Rotor shaft of a servo motor, also its output. Datum: mounting face, z = 0, rearward positive.
- Coupling: bore 12.7, square key 3.175 × 20 at the tip, z = -30.5.
- Front bearing: bore 15, z = 7 to 18, inner ring 21.4 across, held both ways.
- Magnets: six rows of arcs, inner radius 14.05, z = 53.5 to 231.5. The shaft carries their flux.
- At each end of the magnets a ring, bore 20 (H6), 6 wide, fitted from its own end.
- Rear bearing: bore 12, z = 258 to 268, inner ring 18.4 across.
- Resolver rotor: bore 10, z = 272.7 to 297.7, clamped endwise. A plate stands at z = 306.
- 13 N m; 150 N across, 10 mm from the tip; 4,200 rpm.
- Dry inside, up to about 130 °C.
- 1,000 a year.

Everything that turns sits on this piece, so I make shaft and magnet core in one: no joint to slip or run out. C45 carries both flux and torque. It is turned with stock on the seats, the keyway is milled, and all seats are ground between the same centres.

At the keyway I count only a 10.9 mm core, which sees 51 MPa at 13 N m. The core for the magnets is 28 across.

Diameters fall towards both ends, so each part slides on from its own side. Necks of 19 and 16 mm form the bearings' shoulders and stay below their inner rings. A groove at z = 5.9 to 7 takes a retaining ring in front of the front bearing. The balance rings' seats are 20.045, for a shrink fit, and a 2 mm taper leads the front one up from its neck. Behind the resolver's 10 mm seat an M8 × 1 thread takes the clamping nut.

The model, in FreeCAD:

```python
"""Shaft. z = 0 lies in the mounting face; the keyway is on +x."""

import math
import FreeCAD as App
import Part
from FreeCAD import Vector

FLANGE_RIM = 9.5
BARREL_L = 234
RING_Z = FLANGE_RIM + BARREL_L
EDGE = 0.3
LEAD_IN = 0.5
SHEET, SHEETS = 0.5, 356  # the stator's sheets: the magnets' seat is as long as their stack
STACK_L = SHEET * SHEETS
SEAT_DEPTH = 190  # from the barrel's rear end
STACK_Z = RING_Z - SEAT_DEPTH
STACK_END = STACK_Z + STACK_L
FRONT_BEARING = (15, 35, 11, 21.4)  # 6202
REAR_BEARING = (12, 32, 10, 18.4)  # 6201
BEARING_GRIP = 0.009  # interference of each bearing's inner ring on its journal: k5
FRONT_JOURNAL_D, REAR_JOURNAL_D = FRONT_BEARING[0] + BEARING_GRIP, REAR_BEARING[0] + BEARING_GRIP
FRONT_BEARING_Z, REAR_BEARING_Z = 7, 258
FRONT_BEARING_END = FRONT_BEARING_Z + FRONT_BEARING[2]
OUTPUT_D, TIP_Z, STEP_Z = 12.7, -30.5, -1.5  # 1/2 inch shaft end
KEY_W, KEY_L, KEYWAY_DEPTH = 3.175, 20, 1.8  # 1/8 inch square key, ANSI B17.1
KEYWAY_W = KEY_W - 0.03  # P9
CENTRE_HOLE_D = 3
SHAFT_RING_GROOVE_D = 14.3
SHAFT_RING_GROOVE_W = 1.1
FRONT_NECK_D, REAR_NECK_D = 19, 16
CORE_D = 28  # the magnets' seat, ground with the journals
BALANCE_BORE, BALANCE_SHRINK = 20, 0.045  # twice the bands of H6 and h5 together
ROTOR_SEAT_D = BALANCE_BORE + BALANCE_SHRINK
BALANCE_W, BALANCE_RAMP_L = 6, 2  # a taper leads the front ring from the neck onto its seat
ROTOR_SEAT_Z, ROTOR_SEAT_END = STACK_Z - BALANCE_W, STACK_END + BALANCE_W
NUT_THREAD = 8
THREAD_RELIEF_D, THREAD_RELIEF_W = 6.6, 2
SHAFT_END = 304.5
BELL_FACE_Z = 276
RESOLVER_L = 26
RESOLVER_BORE = 10
RESOLVER_SEAT_DEPTH = 4
RESOLVER_Z = BELL_FACE_Z - RESOLVER_SEAT_DEPTH
RESOLVER_HUB_L = 25
RESOLVER_SET_BACK = 0.2  # its rotor sits behind the stator's middle when cold, as the housing grows more than the shaft
RESOLVER_HUB_Z = RESOLVER_Z + (RESOLVER_L - RESOLVER_HUB_L) / 2 + RESOLVER_SET_BACK
RESOLVER_HUB_END = RESOLVER_HUB_Z + RESOLVER_HUB_L
RESOLVER_SEAT_SHAFT_D = RESOLVER_BORE - 0.01
THREAD_Z = RESOLVER_HUB_END - 1

centre_depth = CENTRE_HOLE_D / 2 / math.tan(math.radians(30))

# half section from tip to thread, as diameters and heights
section = [
    (0, TIP_Z + centre_depth),
    (CENTRE_HOLE_D, TIP_Z),
    (OUTPUT_D - 2 * LEAD_IN, TIP_Z),
    (OUTPUT_D, TIP_Z + LEAD_IN),
    (OUTPUT_D, STEP_Z),
    (FRONT_JOURNAL_D - 2 * LEAD_IN, STEP_Z),
    (FRONT_JOURNAL_D, STEP_Z + LEAD_IN),
    (FRONT_JOURNAL_D, FRONT_BEARING_Z - SHAFT_RING_GROOVE_W),
    (SHAFT_RING_GROOVE_D, FRONT_BEARING_Z - SHAFT_RING_GROOVE_W),
    (SHAFT_RING_GROOVE_D, FRONT_BEARING_Z),
    (FRONT_JOURNAL_D, FRONT_BEARING_Z),
    (FRONT_JOURNAL_D, FRONT_BEARING_END),
    (FRONT_NECK_D, FRONT_BEARING_END),
    (FRONT_NECK_D, ROTOR_SEAT_Z - BALANCE_RAMP_L),
    (ROTOR_SEAT_D, ROTOR_SEAT_Z),
    (ROTOR_SEAT_D, STACK_Z),
    (CORE_D, STACK_Z),
    (CORE_D, STACK_END),
    (ROTOR_SEAT_D, STACK_END),
    (ROTOR_SEAT_D, ROTOR_SEAT_END - LEAD_IN),
    (ROTOR_SEAT_D - 2 * LEAD_IN, ROTOR_SEAT_END),
    (REAR_NECK_D, ROTOR_SEAT_END),
    (REAR_NECK_D, REAR_BEARING_Z),
    (REAR_JOURNAL_D, REAR_BEARING_Z),
    (REAR_JOURNAL_D, RESOLVER_HUB_Z - EDGE),
    (REAR_JOURNAL_D - 2 * EDGE, RESOLVER_HUB_Z),
    (RESOLVER_SEAT_SHAFT_D, RESOLVER_HUB_Z),
    (RESOLVER_SEAT_SHAFT_D, THREAD_Z - EDGE),
    (RESOLVER_SEAT_SHAFT_D - 2 * EDGE, THREAD_Z),
    (THREAD_RELIEF_D, THREAD_Z),
    (THREAD_RELIEF_D, THREAD_Z + THREAD_RELIEF_W),
    (NUT_THREAD, THREAD_Z + THREAD_RELIEF_W),
    (NUT_THREAD, SHAFT_END - LEAD_IN),
    (NUT_THREAD - 2 * LEAD_IN, SHAFT_END),
    (CENTRE_HOLE_D, SHAFT_END),
    (0, SHAFT_END - centre_depth),
]
points = [Vector(d / 2, 0, z) for d, z in section]
profile = Part.Face(Part.makePolygon(points + points[:1]))
shaft = profile.revolve(Vector(0, 0, 0), Vector(0, 0, 1), 360)

# keyway, open at the tip and round at its inner end
floor_x = OUTPUT_D / 2 - KEYWAY_DEPTH
half_w = KEYWAY_W / 2
open_z, round_z = TIP_Z - 1, TIP_Z + KEY_L - half_w
a = Vector(floor_x, -half_w, open_z)
b = Vector(floor_x, half_w, open_z)
c = Vector(floor_x, half_w, round_z)
d = Vector(floor_x, -half_w, round_z)
slot = Part.Wire([
    Part.LineSegment(a, b).toShape(),
    Part.LineSegment(b, c).toShape(),
    Part.Arc(c, Vector(floor_x, 0, TIP_Z + KEY_L), d).toShape(),
    Part.LineSegment(d, a).toShape(),
])
keyway = Part.Face(slot).extrude(Vector(KEY_W, 0, 0))

result = shaft.cut(keyway)
Part.show(result)
```
